- Front housing of a 16 A, 400 V industrial plug; it surrounds live pins. 200,000 a year.
- Datum: joint face with the handle, + toward the socket.
- Socket: 49.5 mm outside, at least 42.8 inside, well from +3 to +40; key 6 wide, 4.1 high, at 6 o'clock.
- Pins on a 21.5 mm circle: three of 5 mm, shoulders at −7.5; earth 7 mm, at 6 o'clock, shoulder at 0. Heads 9 mm.
- A carrier behind the pins is held by one central 3.5 x 13 tapping screw, its head seated at −14.5. It must fit one way only.
- Handle: slides on and turns 90°. Mouth bore 47.1 mm across two inward ledges at 12 and 6 o'clock, about 14 mm wide, which end at −2.7; between and behind them it is 50.5 mm, back to −5.3. A rib 12° wide in the mouth, 65° clockwise from 12 o'clock seen from the socket once the handle is home, lets it on one way only. Behind −7 its bore is 46 mm, sealed by a 42 x 2 O-ring.
- The handle's spring latch reaches +1.5, 28.4 mm below the axis. A flat screwdriver must free it.
- Label: self-adhesive, 19 mm along the axis, 25 mm around it, 0.2 mm thick; centred at +20.8, at 9 o'clock seen from the socket.
- Loads: 150 N pull from the handle.

The part holds live pins apart and takes a hard pull, so it is injection moulded in flame-retardant PA6. The well is 42.8 mm at its floor and 44.2 mm at the mouth, which gives the core its draft.

Behind the joint, a spigot carries two lugs 2.3 mm thick that reach 25 mm from the axis. They bear on about 40 mm² of the ledges: 150 / 40 = 3.8 MPa. A ramp on each lug's leading end draws the handle home. The O-ring's groove has a 42.6 mm floor, which leaves the 2 mm cord 1.7 mm in the 46 mm bore: 15% squeeze.

Sleeves run back to −7.5 and guide each thin phase pin over 10.5 mm. A blind boss takes the carrier's screw, and two ribs beside earth admit the carrier one way only. A notch 1.3 mm deep catches the latch; the slot beside it has a ramp, so a screwdriver wedges the latch out. The key is cored out from below to avoid a thick lump.

The model, in FreeCAD:

```python
"""Shroud."""

import math
import FreeCAD as App
import Part
from FreeCAD import Vector

PLAY, DRAFT = 0.2, 0.6
BODY_R = 27.5
SHROUD_R, SHROUD_END, FLOOR = 24.75, 40, 3
WELL_R, WELL_MOUTH_R = 21.4, 22.1
PIN_CIRCLE_R = 10.75
PHASE_D = 5
PHASE_ANGLES = (0, 90, 270)
EARTH_D = 7
EARTH_ANGLE = 180
POLES = (*PHASE_ANGLES, EARTH_ANGLE)
KEY_WIDTH, KEY_HEIGHT, KEY_LENGTH = 6, 4.1, 11
FLANGE = FLOOR
WAIST_R, WAIST_FROM, WAIST_TO = 24.45, 9.5, 31.5
TAB_R, TAB_WIDTH = 33, 20
LABEL_X = 20.8
LABEL_WIDTH = 19
LABEL_LENGTH = 25
LABEL_T = 0.2
LABEL_R, LABEL_WRAP = WAIST_R - LABEL_T, LABEL_LENGTH / WAIST_R
RUNNING_PLAY = 0.25
SPIGOT_R = 23.3
SPIGOT_BORE_R = 19.9
SPIGOT_END = -11.1
SEAL_BORE_R = 23
ORING_CORD = 2
ORING_SQUEEZE = 0.3
GROOVE_FROM = -7.2
GROOVE_TO = -9.8
LUG_R, LUG_FROM, LUG_TO, RAMP_RISE, RAMP_LENGTH = 25, -2.8, -5.1, 0.8, 5
MOUTH_R = SPIGOT_R + RUNNING_PLAY
LEDGE_ANGLE = 17
LONG_LUG, SHORT_LUG = (-58, 58), (-30, LEDGE_ANGLE)  # from 12 h and from 6 h
BOSS_D, BOSS_END, PILOT_D, BARRIER, BARRIER_HEIGHT = 7.4, -12.5, 2.8, 1.6, 7.5
TERMINAL_D = 9
SLEEVE_END = -7.5
HEAD_SLOT = 7.3
PIN_PLAY = 0.15
CODE_Y = HEAD_SLOT / 2 + 1
CODE_Z = -17
LEAF_Z = -28.4
POCKET_HEIGHT = 4.9
NOTCH = [(0, -8), (1.3, -7.8), (1.3, -4), (0, 4.5)]  # its wall, square to the arm, clears the pressed leaf's tip; its floor backs the arm
BLADE_WIDTH, BLADE_DEPTH = 6, 2

ORIGIN, AXIS = Vector(0, 0, 0), Vector(1, 0, 0)
SLOPE = math.tan(math.radians(DRAFT))


def outline(*corners):
    """A closed face in the xz plane through corners (x, z) or (x, z, fillet)."""
    points = [Vector(corner[0], 0, corner[1]) for corner in corners]
    runs = []
    for i, (corner, point) in enumerate(zip(corners, points)):
        if len(corner) == 2:
            runs.append([point])
            continue
        radius = corner[2]
        back = (points[i - 1] - point).normalize()
        ahead = (points[(i + 1) % len(points)] - point).normalize()
        half = back.getAngle(ahead) / 2
        reach = radius / math.tan(half)
        middle = point + (back + ahead).normalize() * (radius / math.sin(half) - radius)
        runs.append([point + back * reach, middle, point + ahead * reach])
    edges = []
    for run, after in zip(runs, runs[1:] + runs[:1]):
        if len(run) == 3:
            edges.append(Part.Arc(*run).toShape())
        edges.append(Part.LineSegment(run[-1], after[0]).toShape())
    return Part.Face(Part.Wire(edges))


def polygon(points):
    return Part.Face(Part.makePolygon(points + points[:1]))


def outward(angle):
    return App.Rotation(AXIS, angle).multVec(Vector(0, 0, 1))


def band(x0, x1, r0, r1):
    return outline((x0, r0), (x1, r0), (x1, r1), (x0, r1))


def ring(x0, x1, r0, r1):
    return band(x0, x1, r0, r1).revolve(ORIGIN, AXIS, 360)


def flange_tab():
    """The flange's tab; the handle's block shares its outline."""
    half = TAB_WIDTH / 2
    tab = polygon([Vector(0, -half - 0.4, -22), Vector(0, -half + 0.3, -TAB_R - 1),
                   Vector(0, half - 0.3, -TAB_R - 1), Vector(0, half + 0.4, -22)]).extrude(Vector(FLANGE, 0, 0))
    tab = tab.common(Part.makeCylinder(TAB_R, FLANGE, ORIGIN, AXIS))
    corners = [e for e in tab.Edges if e.BoundBox.XLength > FLANGE / 2 and e.CenterOfMass.z < -TAB_R + 3]
    tab = tab.makeFillet(1, corners)
    return tab.cut(Part.makeCylinder(MOUTH_R + 1, FLANGE, ORIGIN, AXIS))


def label_recess():
    width, depth = LABEL_WIDTH + 4 * PLAY, 10
    top = 2 * PLAY - LABEL_R * math.cos(LABEL_WRAP / 2)
    recess = Part.makeBox(width, depth, 2 * BODY_R, Vector(LABEL_X - width / 2, top - depth, -BODY_R))
    recess = recess.makeFillet(0.8, [e for e in recess.Edges if e.Length > 2 * BODY_R - 1])
    return recess.common(ring(0, SHROUD_END, LABEL_R, BODY_R))


def bayonet_lug(start, end):
    """A ramp at its leading end draws the handle home."""
    lead, trail = (MOUTH_R * outward(angle).y for angle in (start, end))
    plan = polygon([Vector(LUG_FROM - RAMP_RISE, lead, 0), Vector(LUG_FROM, lead - RAMP_LENGTH, 0),
                    Vector(LUG_FROM, trail, 0), Vector(LUG_TO, trail, 0), Vector(LUG_TO, lead, 0)])
    return plan.extrude(Vector(0, 0, BODY_R)).common(ring(0, SPIGOT_END, SPIGOT_R - 1, LUG_R))


def key_core(z, radius):
    """The core's slot at height z."""
    x, reach = SHROUD_END - KEY_LENGTH / 2, (KEY_LENGTH - 3.5) / 2 - 1
    a, b = Vector(x - reach, -radius, z), Vector(x + reach, -radius, z)
    c, d = Vector(x + reach, radius, z), Vector(x - reach, radius, z)
    return Part.Wire([Part.LineSegment(a, b).toShape(),
                      Part.Arc(b, Vector(x + reach + radius, 0, z), c).toShape(),
                      Part.LineSegment(c, d).toShape(),
                      Part.Arc(d, Vector(x - reach - radius, 0, z), a).toShape()])


def rib(length, width, height):
    """A rib along z that stands on the yz plane towards -x, with draft on all sides."""
    a, b, inset = length / 2, width / 2, height * SLOPE
    wedge = Part.makeWedge(-b, 0, -a, -a + inset, -b + inset, b, height, a, a - inset, b - inset)
    return wedge.rotated(ORIGIN, Vector(0, 0, 1), 90)


land_r, notch_top = SEAL_BORE_R - RUNNING_PLAY, LEAF_Z + POCKET_HEIGHT / 2 + RUNNING_PLAY
shroud = outline((0, 0), (0, SPIGOT_BORE_R - 0.1, 0.3), (SPIGOT_END, SPIGOT_BORE_R), (SPIGOT_END, land_r, 0.5),
                 (LUG_TO, land_r), (LUG_TO, SPIGOT_R), (0, SPIGOT_R),
                 (0, BODY_R), (FLANGE, BODY_R, 0.6), (FLANGE, SHROUD_R, 0.4), (WAIST_FROM, SHROUD_R), (WAIST_FROM + 0.3, WAIST_R),
                 (WAIST_TO - 0.3, WAIST_R), (WAIST_TO, SHROUD_R), (SHROUD_END, SHROUD_R, 0.6), (SHROUD_END, WELL_MOUTH_R, 0.6),
                 (FLOOR, WELL_R, 0.6), (FLOOR, 0)).revolve(ORIGIN, AXIS, 360)
shroud = shroud.fuse(flange_tab()).removeSplitter()

# Key at 6 h
key_x, key_r = SHROUD_END - KEY_LENGTH, KEY_WIDTH / 2
key_top, key_bottom = -SHROUD_R + 1, -SHROUD_R - KEY_HEIGHT
left, right = Vector(key_x, -key_r, key_bottom + key_r), Vector(key_x, key_r, key_bottom + key_r)
key = Part.Face(Part.Wire([
    Part.Arc(left, Vector(key_x, 0, key_bottom), right).toShape(),
    Part.makePolygon([right, Vector(key_x, key_r, key_top), Vector(key_x, -key_r, key_top), left]),
])).extrude(Vector(KEY_LENGTH, 0, 0))
shroud = shroud.fuse(key).removeSplitter()
core_z = key_bottom - 0.2  # the key is cored out from below
core = Part.makeLoft([key_core(core_z, 1),
                      key_core(core_z + KEY_HEIGHT, 1 - KEY_HEIGHT * math.tan(math.radians(2)))], True, True)
shroud = shroud.cut(core)
shroud = shroud.cut(label_recess())

# O-ring groove, bayonet lugs, and the stop that meets the upper ledge's end
shroud = shroud.cut(ring(GROOVE_FROM, GROOVE_TO, SEAL_BORE_R - ORING_CORD + ORING_SQUEEZE, LUG_R))
shroud = shroud.fuse(bayonet_lug(*LONG_LUG)).removeSplitter()
shroud = shroud.fuse(bayonet_lug(*SHORT_LUG).rotated(ORIGIN, AXIS, 180)).removeSplitter()
stop = band(0, LUG_FROM, SPIGOT_R - 1, LUG_R).rotated(ORIGIN, AXIS, LEDGE_ANGLE).revolve(ORIGIN, AXIS, 8)
shroud = shroud.fuse(stop).removeSplitter()

# Two coding ribs at 6 h pass only the short walls of the carrier's earth pocket
code_length = SPIGOT_BORE_R + CODE_Z
for y in (CODE_Y, -CODE_Y):
    code = rib(code_length, BARRIER, -SPIGOT_END).translated(Vector(0, y, CODE_Z - code_length / 2))
    shroud = shroud.fuse(code).removeSplitter()

# Barriers between the poles, and the boss for the carrier's screw
for angle in (45, 135):
    barrier = rib(2 * SPIGOT_BORE_R + 1, BARRIER, BARRIER_HEIGHT).rotated(ORIGIN, AXIS, angle)
    shroud = shroud.fuse(barrier).removeSplitter()
shroud = shroud.fuse(Part.makeCone(BOSS_D / 2 + 0.15, BOSS_D / 2, -BOSS_END, ORIGIN, -AXIS)).removeSplitter()
shroud = shroud.cut(Part.makeCone(PILOT_D / 2 - 0.1, PILOT_D / 2 + 0.05, -0.5 - BOSS_END, Vector(-0.5, 0, 0), -AXIS))

# Sleeves guide the thin phase pins and locate the carrier
sleeve_r = TERMINAL_D / 2 + PLAY
for angle in PHASE_ANGLES:
    sleeve = Part.makeCone(sleeve_r, sleeve_r + SLEEVE_END * SLOPE, -SLEEVE_END, outward(angle) * PIN_CIRCLE_R, -AXIS)
    shroud = shroud.fuse(sleeve).removeSplitter()
depth = FLOOR - SLEEVE_END
for angle in POLES:
    pin_r = ((EARTH_D if angle == EARTH_ANGLE else PHASE_D) + PIN_PLAY) / 2
    start = outward(angle) * PIN_CIRCLE_R + Vector(FLOOR, 0, 0)
    shroud = shroud.cut(Part.makeCone(pin_r, pin_r + depth * SLOPE, depth, start, -AXIS))

# The leaf's notch; a screwdriver pushed up the slot beside it rides a ramp and wedges the leaf back
notch = polygon([Vector(x, y, notch_top) for x, y in NOTCH]).extrude(Vector(0, 0, -TAB_R))
shroud = shroud.cut(notch)
blade = outline((0, notch_top), (0.4, notch_top), (BLADE_DEPTH, LEAF_Z - 1), (BLADE_DEPTH, -TAB_R - 1), (0, -TAB_R - 1))
blade = blade.translated(Vector(0, -BLADE_WIDTH / 2, 0)).extrude(Vector(0, BLADE_WIDTH, 0))
shroud = shroud.cut(blade).removeSplitter()

result = shroud
Part.show(result)
```
